- Joins a level infeed side plate to a rail rising at 30°, holds one end of the return roller at that knee, and covers the roller's nip from the side.
- Datum: roller axis; x level towards the rise, y up.
- Side plate and rail have flush outer faces. Side plate bolts, M10: (−35.8, 52.0) and (−45.8, −44.0). Rail bolts, M10: (34.3, 82.1) and (63.3, 31.9).
- Roller: 100 mm diameter; its fixed axle ends flush with those faces and is tapped M10.
- A guard bar ends there too, tapped M8, at (67.8, −1.9).
- The side plate's foot, at y = −66, has a 42 mm flange turned outward, which ends at x = −68.8.
- The 3 mm belt comes down the 30° slope, passes under the roller and leaves level.
- Loads: 540 N from the roller; 150 Nm of bending across the joint.
- Wet floor area; 60 a year of this hand.

Everything lies on one plane, so a single flat plate can do all three jobs. I cut it by laser from 5 mm S235, fold one edge and zinc plate it.

The rail bolts are the closest pair, 58 mm apart. The joint's bending puts 150 Nm / 0.058 m = 2.6 kN on each, or 52 MPa of bearing pressure on 10 × 5 mm. That is easy for the plate.

The lower edge runs parallel to the sloping belt and 3 mm beyond its outer face, so the nip can't be reached from the side. The uphill edge has a 24 mm flange, turned outward to stay clear of the rail; it stiffens the part that reaches down. Holes are plain clearance: 11 mm for M10, 9 mm for the bar.

CAD program (OpenSCAD, mm):

```openscad
/*
Knee plate near. Reaches down past the return run, and so covers the knee roller's nip from the side.

The origin is on the drive drum's axis, with x and y as in the brief; the roller's axis is at (318.8, -10.0).
The plate's inner face is at z = 0, and z points outward.
*/

$fn = 96;

PLATE = 5;
M8 = 9;    // clearance holes
M10 = 11;
NIP = 4.5; // between a nip guard and its belt or roller; EN 619 allows 5
SLOPE = 30;
INFEED_L = 300;
BELT_T = 3;
DRUM_D = 120;
ROLLER_D = 100;
JOINT_X = 336;
FLANGE_RUN = [-80, 250];
TIE_BAR = 20;
NIP_BAR_AT = [39, NIP + TIE_BAR / 2 - DRUM_D];
eps = 0.01;

function turned(x, y, angle) =
    [x * cos(angle) - y * sin(angle), x * sin(angle) + y * cos(angle)];

DRUM_R = DRUM_D / 2;
ROLLER_R = ROLLER_D / 2;
KNEE = [INFEED_L, DRUM_R];

function rise(s, n) = KNEE + turned(s, n, SLOPE);

KNEE_ROLLER = rise(-(DRUM_D - ROLLER_R) * tan(SLOPE / 2), ROLLER_R - DRUM_D);
KNEE_BOLTS = [[283, 42], [273, -54]];
RAIL_BOLTS = [[52, -16], [52, -74]];

front = FLANGE_RUN[1] + 8;
low = -DRUM_D - 2 * BELT_T;
high = 4;
end = [rise(72, low), rise(72, high)];

// A square fold up from the edge of the sheet, running down the slope's normal from start; leg is its straight length.
module flange(start, length, t, leg) {
    step = 360 / $fn;
    translate(start)
        rotate([0, 0, SLOPE])
            rotate([90, 0, 0])
                linear_extrude(length)
                    polygon(concat(
                        [[-eps, 0]],
                        [for (a = [0 : step : 90]) [2 * t * sin(a), 2 * t * (1 - cos(a))]],
                        [[2 * t, 2 * t + leg], [t, 2 * t + leg]],
                        [for (a = [90 : -step : 0]) [t * sin(a), 2 * t - t * cos(a)]],
                        [[-eps, t]]
                    ));
}

module plate() {
    polygon([
        [front, -72], rise(-46, low), end[0], end[1],
        [JOINT_X, 76], [KNEE[0], 58], [front, 58]
    ]);
}

module bolt_holes() {
    for (p = concat(KNEE_BOLTS, [for (b = RAIL_BOLTS) rise(b[0], b[1])], [KNEE_ROLLER]))
        translate(p) circle(d = M10);
}

module nip_bar_hole() {
    translate(rise(NIP_BAR_AT[0], NIP_BAR_AT[1])) circle(d = M8);
}

union() {
    linear_extrude(PLATE)
        difference() {
            plate();
            bolt_holes();
            nip_bar_hole();
        }
    flange(end[1], high - low, PLATE, 14);
}
```
